One side of a tilting robot wrist needs a journal, and a drive shaft has to run through the middle of it. Measure z outward along the tilt axis from the tool axis.

The tilting head ends at z = 37, with a 44 mm bore and M3 threads on a 51.5 mm circle, six of them. In the fixed fork sit a lip seal for a 60 mm shaft, z = 39 to 43, and a bearing 60 × 78 × 10, z = 43.5 to 53.5. The shaft runs in two bearings 10 × 19 × 5, as far apart as possible. Its mitre gear ends at z = 22, and its pulley begins at z = 59 with a 1 mm clip below it.

When the forearm's roll drive peaks at 67 N m, the journal takes about 0.75 kN sideways. Grease inside, coolant outside. 3,000 a year.

Every working surface is round and on one axis, so the hub is turned. I use 7075 aluminium because the wall gets thin beside the screw heads. The lip seal runs on the bare aluminium, so the wear of its track is to be tested.

A 43.98 mm pilot reaches into the head as far as z = 24. Outside, the 60 mm diameter has two steps: 59.97 mm for the seal, so the bearing slides over it, then 60.02 mm, where the bearing's inner ring is pressed on. A 64 mm collar stops the ring at z = 53.5.

The shaft's bearings sit at z = 24 to 29 and 50.5 to 55.5, the full length of the hub. The outer one is pressed in and the inner one slides, so heat does not load them.

Six M3 × 16 screws go in from the outer end. Their heads sink to z = 47 in 6 mm counterbores, which leaves about 1.3 mm of wall under the bearing ring.

The part in FreeCAD (millimetres):

```python
"""Bevel hub. The far journal of the swing head; the shaft that drives axis 6 runs inside it."""

import math

import FreeCAD as App
import Part
from FreeCAD import Vector

LEAD_IN, BEARING_FIT, BEARING_SLIP = 0.5, 0.02, 0.03  # of a joint's second bearing one ring is pressed and the other slides
CLEARANCE = {2.5: 2.9, 3: 3.4, 4: 4.5, 5: 5.5, 6: 6.6, 8: 9}


def polar(radius, angle):
    return radius * math.cos(math.radians(angle)), radius * math.sin(math.radians(angle))


def circle_of(pcd, count, start=0):
    return [polar(pcd / 2, start + 360 * k / count) for k in range(count)]


def rod(d, start, end, at=(0, 0)):
    return Part.makeCylinder(d / 2, end - start, Vector(at[0], at[1], start))


def chamfered(profile):
    """A list of (diameter, level); a third number breaks that corner."""
    points = []
    for k, (d, level, *size) in enumerate(profile):
        if not size:
            points.append((d, level))
            continue
        for other in (profile[k - 1], profile[(k + 1) % len(profile)]):
            share = size[0] / math.hypot((other[0] - d) / 2, other[1] - level)
            points.append((d + (other[0] - d) * share, level + (other[1] - level) * share))
    return points


def turned(profile):
    """A solid of revolution from its closed profile of (diameter, level)."""
    points = [Vector(d / 2, 0, level) for d, level in chamfered(profile)]
    face = Part.Face(Part.makePolygon(points + points[:1]))
    return face.revolve(Vector(0, 0, 0), Vector(0, 0, 1), 360)


ELBOW_BEARING = (60, 78, 10)
WRIST_SEAL = (ELBOW_BEARING[0], 72, 4)
WRIST_BEARING_Y = -43.5
LEDGE_Y = ELBOW_BEARING[2] - WRIST_BEARING_Y
HEAD_HALF = 37
HUB_PILOT, SHAFT_BEARING, HUB_END = 44, (10, 19, 5), LEDGE_Y + 2
HUB_BEARINGS = (24, HUB_END - SHAFT_BEARING[2])
HUB_SCREWS, HUB_SCREW_D, HUB_SCREW_SEAT = circle_of(51.5, 6, 30), 3, 47
HUB_SEAT, HUB_SLIP, HUB_JOURNAL = SHAFT_BEARING[1] - BEARING_FIT / 2, SHAFT_BEARING[1] + BEARING_FIT, ELBOW_BEARING[0] + BEARING_FIT
HUB_TRACK = WRIST_SEAL[0] - BEARING_SLIP  # the bearing passes over the seal's track
HUB_PROFILE = [(HUB_SLIP, 24, 0.3), (HUB_PILOT - 0.02, 24, LEAD_IN), (HUB_PILOT - 0.02, HEAD_HALF), (HUB_TRACK, HEAD_HALF, LEAD_IN), (HUB_TRACK, -WRIST_BEARING_Y - 1), (HUB_JOURNAL, -WRIST_BEARING_Y),
               (HUB_JOURNAL, LEDGE_Y), (64, LEDGE_Y), (64, HUB_END, 0.3), (HUB_SEAT, HUB_END, 0.3), (HUB_SEAT, HUB_BEARINGS[1]), (16, HUB_BEARINGS[1]), (16, 29), (HUB_SLIP, 29)]

holes = [rod(CLEARANCE[HUB_SCREW_D], HEAD_HALF - 0.5, HUB_SCREW_SEAT + 0.5, at) for at in HUB_SCREWS]
counterbores = [rod(6, HUB_SCREW_SEAT, HUB_END, at) for at in HUB_SCREWS]

bevel_hub = turned(HUB_PROFILE).cut(holes).cut(counterbores)

result = bevel_hub.removeSplitter()
Part.show(result)
```
